- Purpose: hold up a packed plush dog under its chest if its soft paws sink or the pack is dropped.
- Datum: the top of the tray's floor, on the dog's mid-plane.
- The dog's battery door has grip ribs whose undersides lie 27.7 mm up. They are 12 mm wide and lie between 37 and 43 mm from the tray's front. The door round them is flat and 33.2 mm wide; it starts 22 mm from the tray's front, and its underside lies 28.2 mm up. In normal standing the paws should carry the dog.
- The soft leg covers leave 33.4 mm of width between them.
- The tray's front wall ends 3.6 mm from its outside. The support may reach back to 60 mm.
- It is fixed to the card floor and must not mark the plush.
- Load: the dog weighs 3 N; allow ten times that in a drop, 30 N.
- 150,000 a year, card only.

A folded bridge of 0.8 mm card does the job with one cut piece. Its top is 32 mm wide, which leaves 0.7 mm to the leg covers on each side, and 40 mm long, so it lies under the ribs with room to spare.

The top stands 27.5 mm above the tray's floor, 0.2 mm under the ribs. The paws carry the dog until their pile gives by that much, and then the bridge shares the load. The ribs press on the middle of the top, and 30 N on them alone would break it in bending: 15 x 9.6/(40 x 0.8²/6) = 34 MPa. But once the top has sagged 0.5 mm, the flat door, which is wider than the bridge, bears on it close to the legs.

Two full-length legs fold down from the top. In a drop they carry 30/(2 x 40 x 0.8) = 0.5 MPa in plain compression, if they stay upright. Each ends in a foot 12.2 mm wide that is glued to the floor. That holds the leg's lower edge in place, but not its angle: the four creases are hinges, and on legs and feet alone the bridge could lean over sideways and fold flat under the dog. So an end wall folds down from the top's front edge, 26.6 mm wide between its side folds and 25 mm long, with a tab on each side, 10 mm wide and 20 mm high, glued to the inside of the leg. It keeps the legs square to the top. If they stand 2 mm out of upright over the 26 mm between their creases, 30 N push the top sideways with 30 x 2/26 = 2.3 N, which is little for the wall and for 10 x 20 = 200 mm² of glue on each leg. The wall ends 0.7 mm above the floor, so it doesn't keep the feet off it. Its fold stands 1.8 mm out in front, which makes the bridge 41.8 mm long over all; the tray has 56.4 mm for it. The rear stays open, so the feet can still be pressed down. The feet turn inward, under the bridge, so no edge sticks out toward the paws. The top's long edges are folds, not cut card, which is kinder to the plush beside them.

The model, in OpenSCAD:

```openscad
// Saddle, drawn upside down: the top's outer face lies on z = 0, and the feet meet the tray's floor at z = 27.5.
// The dog's mid-plane is at x = 14.2. SADDLE_HEIGHT counts from the underside of the tray's floor, one card lower.

$fn = 96;
eps = 0.01;

CARD = 0.8;
CARD_RADIUS = 1;
SADDLE_WIDTH = 32;
SADDLE_HEIGHT = 28.3;
SADDLE_LENGTH = 40;
END_HEIGHT = 25;  // the end wall stops short of the floor
TAB_WIDTH = 10;
TAB_HEIGHT = 20;

s = CARD + CARD_RADIUS;  // from the outer corner to where a square fold begins
wide = SADDLE_WIDTH - 2 * s;
high = SADDLE_HEIGHT - CARD - 2 * s;
end = wide - 2 * (CARD + 0.1);  // the tabs lie inside the legs, with 0.1 for the glue
start = (END_HEIGHT - TAB_HEIGHT) / 2;

module oblong(width, height) {
    cube([width, height, CARD]);
}

// A quarter turn of card, reaching eps into the panels on both sides
module bend(width) {
    step = 360 / $fn;
    rotate([90, 0, 90])
        linear_extrude(width)
            polygon(concat(
                [[-eps, 0]],
                [for (a = [-90:step:0]) [s * cos(a), s + s * sin(a)]],
                [[s, s + eps], [CARD_RADIUS, s + eps]],
                [for (a = [0:-step:-90]) [CARD_RADIUS * cos(a), s + CARD_RADIUS * sin(a)]],
                [[-eps, CARD]]
            ));
}

// Folds the children up along an edge that starts at [x, y] and runs along the bearing
module fold(x, y, bearing, width) {
    translate([x, y, 0])
        rotate([0, 0, bearing]) {
            bend(width);
            translate([0, 0, s])
                rotate([90, 0, 0])
                    translate([0, 0, -s])
                        children();
        }
}

module leg() {
    oblong(SADDLE_LENGTH, high);
    fold(0, high, 0, SADDLE_LENGTH)
        oblong(SADDLE_LENGTH, wide / 2 - 2);
}

module tab() {
    oblong(TAB_HEIGHT, TAB_WIDTH);
}

module wall() {
    oblong(end, END_HEIGHT);
    fold(0, start, 90, TAB_HEIGHT) tab();
    fold(end, start + TAB_HEIGHT, -90, TAB_HEIGHT) tab();
}

union() {
    oblong(wide, SADDLE_LENGTH);
    fold(0, 0, 90, SADDLE_LENGTH) leg();
    fold(wide, SADDLE_LENGTH, -90, SADDLE_LENGTH) leg();
    fold((wide + end) / 2, 0, 180, end) wall();  // the front edge is at y = 0
}
```
